This is the small gear that drives a pool robot's front wheel from its motor shaft. The stainless shaft is 7.98 mm across, with a flat that leaves 7 mm. The flat begins at a shoulder, our datum, and a groove for a retaining clip starts 14.7 mm further out. The wheel carries an internal ring gear of 80 teeth, module 1.5, 20 degree pressure angle, whose teeth begin 6 mm from the shoulder and end at 17.5 mm. The two axes are 45 mm apart. Torque is 0.35 N m in steady work and 0.9 N m at stall, both ways, at about 90 rpm. It all runs flooded with pool water and gets no grease. Each robot needs one a side, so 40,000 a year.

The centre distance settles the tooth count: 80 less 2 x 45 / 1.5 is 20 teeth, which makes the ratio 4 to 1. Acetal runs wet without grease and moulds to gear accuracy.

At stall the teeth carry 0.9 / 0.015 = 60 N. An 8 mm face keeps the root stress near 16 MPa. The toothed part starts 6.5 mm from the shoulder, fully inside the ring.

A 13 mm hub fills the space back to the shoulder, so shoulder and clip hold the gear endways with 0.2 mm to spare. The bore is D-shaped, to drive on the flat. It is drafted from both ends and fits closely in the middle of the teeth, where the load is.

A ring cored out of each side, 2.5 mm deep, leaves a 3 mm web. This keeps the section even, so that the teeth don't sink or go out of round.

The part in build123d (millimetres):

```python
"""Pinion. z runs outward along the shaft, whose shoulder lies at z = 152."""

import math
from build123d import *

DRAFT = 1
LEAST_DRAFT = 0.6
MODULE = 1.5
BACKLASH = 0.14
FACE = 8
PINION_Z = 20
DRIVE_TRAIN = 158.5
PINION_SEAT = 152
SHAFT_D = 8
SHAFT_FLAT = 7
CUT = Mode.SUBTRACT


def tan(degrees):
    return math.tan(math.radians(degrees))


def polar(r, degrees):
    return r * math.cos(math.radians(degrees)), r * math.sin(math.radians(degrees))


def cone(d, z0, z1, draft=DRAFT):
    """A round boss or hole along z: d across at z0, narrowing by the draft toward z1."""
    base = Plane((0, 0, z0), z_dir=(0, 0, z1 - z0))
    if not draft:
        return Solid.make_cylinder(d / 2, abs(z1 - z0), base)
    return Solid.make_cone(d / 2, d / 2 - abs(z1 - z0) * tan(draft), abs(z1 - z0), base)


def turned(corners):
    """A (radius, z) section turned about z."""
    return Solid.revolve(Face(Wire.make_polygon([(r, 0, z) for r, z in corners])), 360, Axis.Z)


def d_bore(mouth, bottom):
    """The drafted bore for an 8 mm shaft with a flat toward +y; it fits the shaft at its bottom."""
    def outline(z, play):
        r, flat = SHAFT_D / 2 + play, SHAFT_FLAT - SHAFT_D / 2 + play
        half = math.sqrt(r ** 2 - flat ** 2)
        return Wire([Edge.make_three_point_arc((-half, flat, z), (0, -r, z), (half, flat, z)), Edge.make_line((half, flat, z), (-half, flat, z))])
    return Solid.make_loft([outline(mouth, 0.02 + abs(bottom - mouth) * tan(LEAST_DRAFT)), outline(bottom, 0.02)], ruled=True)


def gear_outline(teeth, z, grow=0.0, inner=False):
    """Involute teeth of 20 degrees, one on +x; inner gives the room inside a ring gear. grow: stock all round, for draft."""
    pitch = MODULE * teeth / 2
    base = pitch * math.cos(math.radians(20))
    tip, root = (pitch + 1.25 * MODULE + grow, pitch - 0.9 * MODULE + grow) if inner else (pitch + MODULE + grow, pitch - 1.25 * MODULE + grow)
    involute = lambda r: math.tan(a := math.acos(min(base / r, 1))) - a
    thicker = (BACKLASH if inner else -BACKLASH) / 2 + 1.45 * grow
    half = lambda r: math.degrees(math.pi / 2 / teeth + involute(pitch) - involute(r - grow) + thicker / pitch - 0.36 * grow / pitch)
    start, edges = max(root, base + grow), []
    radii = [start, (start + tip) / 2, tip]
    for k in range(teeth):
        at = lambda r, a: Vector(*polar(r, 360 * k / teeth + a), z)
        rise, fall = [at(r, -half(r)) for r in radii], [at(r, half(r)) for r in radii[::-1]]
        tooth = [Edge.make_three_point_arc(*rise), Edge.make_line(rise[2], fall[0]), Edge.make_three_point_arc(*fall)]
        if start > root:
            tooth = [Edge.make_line(at(root, -half(start)), rise[0]), *tooth, Edge.make_line(fall[2], at(root, half(start)))]
        edges += [*tooth, Edge.make_line(at(root, half(start)), at(root, 360 / teeth - half(start)))]
    return Wire(edges)


def gear(teeth, z0):
    return Solid.extrude(Face(gear_outline(teeth, z0)), (0, 0, FACE))


def gear_pockets(teeth, z0, hub):
    """The two rings cored out of a gear, either side of its web."""
    rim = MODULE * (teeth / 2 - 1.25) - 2.2
    return [turned([(hub, z), (rim, z), (rim - 0.2, z + way * 2.5), (hub + 0.2, z + way * 2.5)]) for z, way in ((z0, 1), (z0 + FACE, -1))]


with BuildPart() as pinion:
    add(gear(PINION_Z, DRIVE_TRAIN))
    add(gear_pockets(PINION_Z, DRIVE_TRAIN, 6.6), mode=CUT)
    add(cone(13.2, DRIVE_TRAIN, PINION_SEAT))
    add([d_bore(mouth, DRIVE_TRAIN + FACE / 2) for mouth in (PINION_SEAT, DRIVE_TRAIN + FACE)], mode=CUT)

result = pinion.part
```
